A robot vacuum's wheel arm swings 26° on this pin. Heights run from the arm's inner face. The arm is glass-filled nylon, 15 mm thick, with a 5.15 mm bore. Beyond it, from 15.2 to 22.5 mm, a boss of the fixed nylon housing has a 4.95 mm bore, which then opens to 5.6 mm up to the housing's outer face at 26.9 mm. The pin must keep the arm from sliding off inward, and must not stand out of the housing. When the robot is set down hard on one wheel, the pin is bent by 2.4 N m at the boss's face. Dust and mop water get near it. There are two per robot, so 400,000 a year.

The pin is held at one end only, so bending at the boss's face decides its diameter. At 5 mm the section modulus is 12.3 mm³, and 2,400 / 12.3 = 195 MPa, which cold-worked C10C carries.

Cold heading from wire forms shank and head in one go without chips, which suits 400,000 a year; zinc plating protects it from damp. The head is 8 mm across and 1.5 mm thick and keeps the arm on, with 0.3 mm of end play. The shank is 26.4 mm long and ends 0.6 mm inside the housing's outer face.

The arm runs on the smooth part with 0.15 mm clearance. The part in the boss is 0.05 mm over the bore and knurled there, so that it neither turns nor creeps out of the nylon. A tapered tip starts it in the bore.

The part in CadQuery (millimetres):

```python
"""Pivot pin. z = 0 is the underside of its head, and the shank runs toward -z, which is outward in the robot. The knurl isn't drawn."""

import cadquery as cq


def pin_profile(d, length):
    return [(0, -length), (d / 2 - 0.4, -length), (d / 2, 0.6 - length), (d / 2, 0), (0.8 * d, 0), (0.8 * d, 0.3 * d - 0.3), (0.8 * d - 0.3, 0.3 * d), (0, 0.3 * d)]


PIVOT_PIN = (5, 26.4)


def headed_pin(d, length):
    return cq.Workplane("XZ").polyline(pin_profile(d, length)).close().revolve(360, (0, 0), (0, 1))


result = headed_pin(*PIVOT_PIN)
```
